We need the upper end of an air cylinder that hangs on two trunnions and pulls a rod downward. Take the trunnion axis as z = 0, on the rod's centre line.

- Rod: 40 mm, sliding, to be guided and sealed here.
- Trunnions: 16 mm journals from both sides, between bars 91 mm apart. Their tips are 31.5 mm from the centre. The cylinder swings less than 4 degrees from upright.
- Barrel: top end at z = -45, outside 210 mm, bore 200, opened to 202.5 over the top 17.5. Six M8 screws enter radially, 12 mm below its end.
- Air: a G1/2 valve screws in from above, 72 mm off centre, square to the trunnions.

Pressure is 6 bar and the pull 18.1 kN. At the end of the stroke the barrel passes that pull to this part. The assembly is lowered through a 228 mm bore. Sixty a year.

Everything here is round about the rod except the port, trunnion seats and screws, so I turn it from 6061-T6 bar and drill the rest in a jig.

A 90 mm nose leaves 0.5 mm to each bar. It holds an 18 mm bush for each trunnion. Half the pull, 9 kN, on about 12.5 mm of a 16 mm journal is 45 MPa. The same nose takes a 40 mm long rod bush, so the rod is guided at the trunnion axis. The rod seal sits in a pocket below.

The spigot goes 35 mm into the barrel: 202.2 mm across in the opened part, 199.7 below it, with an O-ring groove under the screws. Each M8 thread takes 18.1/6 = 3 kN at the end of the stroke. The 210 mm plate matches the barrel, so the cylinder passes the bore.

CAD program (FreeCAD, mm):

```python
"""Cylinder head."""

import FreeCAD as App
import Part
from FreeCAD import Vector

TRUNNION_BUSH = 18
TRUNNION_L = 15
BARREL_D = 210
ROD_D = 40
SPIGOT_D = 199.7
NOSE_D, NOSE_H, HEAD_PLATE, HEAD_SPIGOT = 90, 30, 15, 35
ROD_BUSH_D, ROD_BUSH_L, ROD_SEAL_D, ROD_SEAL_H, SEAL_PLAY = 44, 40, 50, 7, 0.3
BARREL_SCREWS, BARREL_SCREW_EDGE, PORT_R = 6, 12, 72
RELIEF_L = 17.5
HEAD_STEP_D = 202.2
HEAD_RING_GROOVE = 191.7
HEAD_RING_W = 5.6
BARREL_TOP = -NOSE_H - HEAD_PLATE
HEAD_BOTTOM = BARREL_TOP - HEAD_SPIGOT
ROD_SEAL_Z = HEAD_BOTTOM + 9
G12 = (20.96, 1.814)
PITCH = {4: 0.7, 5: 0.8, 6: 1, 8: 1.25, 10: 1.5, 12: 1.75, 16: 2}
OVERRUN = 1  # holes are cut from this far outside the surface
UP = Vector(0, 0, 1)


def facing(point, way):
    """A place at point, with its z along way."""
    return App.Placement(Vector(*point), App.Rotation(UP, Vector(*way)))


def profile(steps):
    """Half the section of a round piece about z, through steps (diameter, z) or (diameter, z, chamfer)."""
    corners = [Vector(s[0] / 2, 0, s[1]) for s in steps]
    points = []
    for i, (d, z, *size) in enumerate(steps):
        corner = corners[i]
        if size:
            for neighbour in (corners[i - 1], corners[(i + 1) % len(corners)]):
                points.append(corner + (neighbour - corner).normalize() * size[0])
        else:
            points.append(corner)
    return Part.Face(Part.makePolygon(points + points[:1]))


def core_depth(d, depth):
    """A blind thread is drilled three pitches deeper than it is tapped."""
    return depth + 3 * PITCH[d]


def core_d(d):
    return round(d - PITCH[d] + 0.001, 1)


def drilled(d, depth):
    """The room of a blind hole below z = 0, with the drill's point."""
    bore = Part.makeCylinder(d / 2, depth + OVERRUN, Vector(0, 0, -depth))
    point = Part.makeCone(0, d / 2, 0.3 * d, Vector(0, 0, -depth - 0.3 * d))
    return bore.fuse(point)


def tapped(d, depth):
    """The room of a blind thread below z = 0."""
    thread = Part.makeCylinder(d / 2, depth + OVERRUN, Vector(0, 0, -depth))
    return drilled(core_d(d), core_depth(d, depth)).fuse(thread)


def round_barrel(d, z):
    """The places of the radial screws at one end of the barrel."""
    return [App.Placement(Vector(), App.Rotation(UP, 360 * (k + 0.5) / BARREL_SCREWS)) * facing((d / 2, 0, z), (1, 0, 0))
            for k in range(BARREL_SCREWS)]


HEAD_RING_Z = HEAD_BOTTOM + 9

ring, clear = (HEAD_RING_Z - HEAD_RING_W / 2, HEAD_RING_Z + HEAD_RING_W / 2), ROD_D + 0.6
step = BARREL_TOP - RELIEF_L
head = profile([(clear, HEAD_BOTTOM, 1), (SPIGOT_D, HEAD_BOTTOM, 1.5), (SPIGOT_D, ring[0]), (HEAD_RING_GROOVE, ring[0]), (HEAD_RING_GROOVE, ring[1]), (SPIGOT_D, ring[1]),
                (SPIGOT_D, step), (HEAD_STEP_D, step, 0.5), (HEAD_STEP_D, BARREL_TOP), (BARREL_D, BARREL_TOP), (BARREL_D, -NOSE_H, 1), (NOSE_D, -NOSE_H), (NOSE_D, NOSE_H, 1.5),
                (ROD_BUSH_D, NOSE_H, 1), (ROD_BUSH_D, NOSE_H - ROD_BUSH_L - 1), (clear, NOSE_H - ROD_BUSH_L - 1),
                (clear, ROD_SEAL_Z + ROD_SEAL_H), (ROD_SEAL_D, ROD_SEAL_Z + ROD_SEAL_H), (ROD_SEAL_D, ROD_SEAL_Z - SEAL_PLAY), (clear, ROD_SEAL_Z - SEAL_PLAY)]).revolve(Vector(), UP, 360)

for place in round_barrel(HEAD_STEP_D, BARREL_TOP - BARREL_SCREW_EDGE):
    head = head.cut(tapped(8, 18).transformed(place.toMatrix()))
for s in (1, -1):
    place = facing((0, s * NOSE_D / 2, 0), (0, s, 0))
    head = head.cut(drilled(TRUNNION_BUSH, TRUNNION_L + 1).transformed(place.toMatrix()))
head = head.cut(Part.makeCylinder(19 / 2, -NOSE_H - HEAD_BOTTOM + 2 * OVERRUN, Vector(-PORT_R, 0, HEAD_BOTTOM - OVERRUN)))
head = head.cut(Part.makeCylinder(G12[0] / 2, 18 + OVERRUN, Vector(-PORT_R, 0, -NOSE_H - 18)))  # G1/2 port

result = head.removeSplitter()
Part.show(result)
```
